Between two spinning discs of a turbomolecular pump, a ring of fixed blades passes the gas on downward; it must go in from the sides after the rotor is in place, so it comes in halves, four a pump and 6,000 a year. The space between the discs' blades is 6.5 mm high, with 1 mm to stay free above and below. The moving blades above it span radii from 46 to 75 mm, slope at 28° and turn clockwise from above, round a hub of 44 mm; two rings grip the half's rim between diameters of 152 and 160 mm, 1 mm above the lower disc.

Six thousand thin, equal halves a year pay for a press tool, and stamping is far cheaper than milling blades. The sheet is aluminium 5052-H32, 0.76 mm thick, which bends without cracking. One die cuts the outline, lances the blades and bends them.

Each half has 18 blades, turned up by 22° against the slope of the moving ones. They rise to about 4.3 mm, so the free height above them stays over 1 mm.

The blades hang on narrow webs that join the rim to an inner ring 4 mm wide. The webs are 1.4 mm wide at the root and 2.2 mm at the rim, where the bending load of a pressure difference is carried. A 1 mm slit separates each blade from the next web and from both rings, so that it can bend freely.

The outside is 159.8 mm, for play in the 160 mm seat. Each half stops 0.1 mm short of the middle, so two never jam. The inner edge, at 42 mm radius, clears the hub widely.

The part in CadQuery (millimetres):

```python
"""Middle stator."""

import math
import cadquery as cq

STATORS = {"lower": (3.5, 20, 18, 54), "middle": (4.5, 18, 22, 46), "upper": (6, 20, 33, 34)}  # height, blades in a half, slope, root radius
SHEET, BLADE_WEB, BLADE_NECK, BLADE_SLIT, BLADE_END, STATOR_RING = 0.76, 1.4, 2.2, 1, 74.5, 4  # each web widens to its neck at the rim
NEST_D = 160


def stator_blade(kind):
    """One blade in the flat, beside a web along x: the pitch, its window, its tab and the length of its bend."""
    _, blades, slope, root = STATORS[kind]
    pitch = 178 / blades

    def outline(margin):
        start, end, a = root + margin, BLADE_END + BLADE_SLIT - margin, math.radians(pitch)
        far = [(x, x * math.tan(a) - (web - BLADE_WEB / 2 + margin) / math.cos(a)) for x, web in ((end, BLADE_NECK), (start, BLADE_WEB))]
        return [(end, BLADE_WEB / 2), *far, (start, BLADE_WEB / 2)]

    return pitch, outline(0), outline(BLADE_SLIT), math.radians(slope) * 1.38 * SHEET


kind = "middle"

_, blades, slope, root = STATORS[kind]
pitch, window, tab, bend = stator_blade(kind)
hinge = (0, BLADE_WEB / 2, 2 * SHEET), (1, BLADE_WEB / 2, 2 * SHEET)

leaf = (
    cq.Workplane("XY")
    .polyline([(x, max(y - bend, BLADE_WEB / 2)) for x, y in tab])
    .close()
    .extrude(SHEET)
    .rotate(*hinge, slope)
)
tab_end, tab_start = tab[0][0], tab[-1][0]
blade = (
    cq.Workplane("XZ", origin=(0, BLADE_WEB / 2, 0))
    .moveTo(tab_start, 0)
    .rect(tab_end - tab_start, SHEET, centered=False)
    .revolve(slope, (0, 2 * SHEET), (1, 2 * SHEET))
    .union(leaf)
)
opening = cq.Workplane("XY").polyline(window).close().extrude(SHEET)

places = cq.Workplane("XY").polarArray(0, 1, pitch, blades, fill=False)
half = (
    cq.Workplane("XY")
    .circle(NEST_D / 2 - 0.1)
    .circle(root - STATOR_RING)
    .extrude(SHEET)
    .intersect(
        cq.Workplane("XY", origin=(0, 0.1, 0))
        .box(NEST_D, NEST_D, 4 * SHEET, centered=(True, False, True))
    )
    .cut(places.eachpoint(lambda loc: opening.val().moved(loc)))
    .union(places.eachpoint(lambda loc: blade.val().moved(loc)))
)

result = half
```
